A lid 370 mm long is clamped on wet seals and turns on a 3 mm pin. This leaf ties the pin to the fixed block below. Sizes are from the pin's axis and the hinge's middle.
- Block face: 3.05 mm behind the pin. Its M5 threads are 12.8 below the pin, at y ±25.4, ±76.2 and ±127.
- The mating leaf fills every second one of 24 equal places along 305 mm.
- Shut, the lid pulls the pin up with 650 N.
- At 100° open, three stops, each 38 mm long, land 12.9 below the pin at y 0 and ±102, with 88 N each. They must meet metal 1.55 mm behind the pin.
- Saline; 60 a year.

Between the block's face and the stops' landing plane there is 1.5 mm, so the leaf is 1.5 mm sheet. Stainless 304 stands the saline and gives the stops a hard landing, spread onto the block behind.

The flat is laser cut with twelve tongues, each curled 270° to a 3.1 mm bore. They are 12.3 mm long, which leaves 0.4 mm to each neighbour. The pin is loose in these bores and would slide out endwise, so one knuckle of this leaf is pinched on it at assembly; the program draws that one round like the others. Shared evenly, the 650 N put 54 N on each knuckle. That bends the sheet with 54 x 2.3 / 4.6 mm³ = 27 MPa, far below yield.

The six holes are round, 5.5 mm, so this leaf fixes the pin's height. The sheet ends 19 mm below the pin, which leaves 3.4 mm of metal under the holes and a full seat for the screw heads. The lower corners have a 6 mm radius.

The part in CadQuery (millimetres):

```python
"""Lower hinge leaf."""

import cadquery as cq

CLEAR = {2: 2.4, 3: 3.4, 4: 4.5, 5: 5.5}
HINGE_L, LEAF_W, LEAF_T, LEAF_R = 305, 19, 1.5, 6
KNUCKLES, KNUCKLE_GAP, CURL_R, CURL, LEAF_NOTCH = 24, 0.4, 1.55, 270, 3.5
HINGE_SCREWS = [50.8 * (i - 2.5) for i in range(6)]
HINGE_SCREW_Z = 12.8


def knuckle_middles():
    return [(i + 0.5) * HINGE_L / KNUCKLES - HINGE_L / 2 for i in range(0, KNUCKLES, 2)]


KNUCKLE_L = HINGE_L / KNUCKLES - KNUCKLE_GAP


def leaf_blank():
    """The pin lies along y; the leaf hangs toward -z, and its back looks to -x."""
    outer = CURL_R + LEAF_T
    flat = (
        cq.Workplane("YZ", origin=(-outer, 0, 0))
        .pushPoints([(0, -(LEAF_W + LEAF_NOTCH) / 2)])
        .rect(HINGE_L - KNUCKLE_GAP, LEAF_W - LEAF_NOTCH)
        .extrude(LEAF_T)
        .edges("|X")
        .edges("<Z")
        .fillet(LEAF_R)
    )
    tabs = (
        cq.Workplane("YZ", origin=(-outer, 0, 0))
        .pushPoints([(y, -LEAF_NOTCH / 2) for y in knuckle_middles()])
        .rect(KNUCKLE_L, LEAF_NOTCH)
        .extrude(LEAF_T)
    )
    curls = (
        cq.Workplane("XY")
        .pushPoints([(-CURL_R - LEAF_T / 2, y) for y in knuckle_middles()])
        .rect(LEAF_T, KNUCKLE_L)
        .revolve(CURL, (0, 0, 0), (0, 1, 0))
    )
    return flat.union(tabs).union(curls)


result = (
    leaf_blank()
    .copyWorkplane(cq.Workplane("YZ", origin=(-CURL_R, 0, 0)))
    .pushPoints([(y, -HINGE_SCREW_Z) for y in HINGE_SCREWS])
    .hole(CLEAR[5], LEAF_T)
)
```
